A planetary gearhead screws on to a small motor by way of this ring. It must bring the motor's pinion on to the gearhead's axis. Distances run forward from the motor's front face.

- Motor: pilot 8.98 mm across and 1.2 mm long; three M2 threads on a 14.6 mm circle.
- Screws: M2 × 5 socket heads, 3.8 mm across and 2 mm high, to enter the motor by 3 mm.
- Ring gear: its end stops on the motor's face. It has an M21 × 0.5 inside thread up to 2.2 mm, and a centring bore of 20.2 mm from 3.1 to 4.6 mm.
- Thrust plate: lies across the ring from 4.3 mm on, so nothing may stand out there.
- Pinion: 6.9 mm across, turns through the middle.
- Load: 16 mNm of motor reaction, and the weight of the motor, under 3 N.
- 2,000 a year. Greased inside, 0 to 60 °C, never serviced.

Threads alone centre poorly, so each joint has its own plain fit. A 9 mm bore sits on the motor's pilot, and a 20.18 mm spigot enters the ring gear's centring bore. Between motor face and spigot, the M21 × 0.5 thread only draws the ring on.

The flange is turned from stainless steel 303. It cuts well and needs no plating, which would build up on the fine thread and the fits.

It is 4.2 mm thick, which leaves 0.1 mm to the thrust plate. The screw heads are 2 mm high and sit in counterbores 2.2 mm deep, so they stay below the face. The 2 mm of metal under them lets a 5 mm screw enter the motor by 3 mm.

The 14.6 mm circle puts each 4 mm counterbore midway between bore and spigot, with about 0.8 mm of wall on either side. The 9 mm bore also clears the pinion by 1 mm all round.

The model, in build123d:

```python
"""Adapter flange. Centred on the motor's pilot; its spigot centres the ring gear, and M21 x 0.5 draws it on."""

from build123d import *

EDGE, FINE_EDGE = 0.3, 0.15
SLIDE = 0.02
M2_CLEAR = 2.2
MOTOR_PILOT_D = 9
MOTOR_PCD = 14.6
MOTOR_SCREWS = 3
RING_THREAD = 21
THREAD_EDGE = 0.4
REGISTER_D = 20.2
REGISTER_L = 1.5
ADAPTER_T = 4.2
HEAD_BORE = 4
HEAD_DEPTH = 2.2
SPIGOT_D = REGISTER_D - SLIDE
LOW = (Align.CENTER, Align.CENTER, Align.MIN)


def round_step(d, z0, z1, mode=Mode.ADD):
    """A turned diameter, or a bore, from z0 to z1."""
    with Locations((0, 0, z0)):
        Cylinder(d / 2, z1 - z0, align=LOW, mode=mode)


def rims(builder, *places):
    """The circular edges at each (diameter, z)."""
    return [e for e in builder.edges().filter_by(GeomType.CIRCLE) for d, z in places
            if abs(2 * e.radius - d) < 1e-3 and (e.arc_center - Vector(0, 0, z)).length < 1e-3]


thread_end = ADAPTER_T - REGISTER_L
with BuildPart() as p:
    round_step(RING_THREAD, 0, thread_end)
    round_step(SPIGOT_D, thread_end, ADAPTER_T)
    Hole(MOTOR_PILOT_D / 2)
    chamfer(rims(p, (RING_THREAD, 0), (MOTOR_PILOT_D, 0)), EDGE)
    chamfer(rims(p, (RING_THREAD, thread_end)), THREAD_EDGE)
    chamfer(rims(p, (SPIGOT_D, ADAPTER_T)), FINE_EDGE)
    with Locations((0, 0, ADAPTER_T)), PolarLocations(MOTOR_PCD / 2, MOTOR_SCREWS):
        CounterBoreHole(M2_CLEAR / 2, HEAD_BORE / 2, HEAD_DEPTH)

result = p.part
```
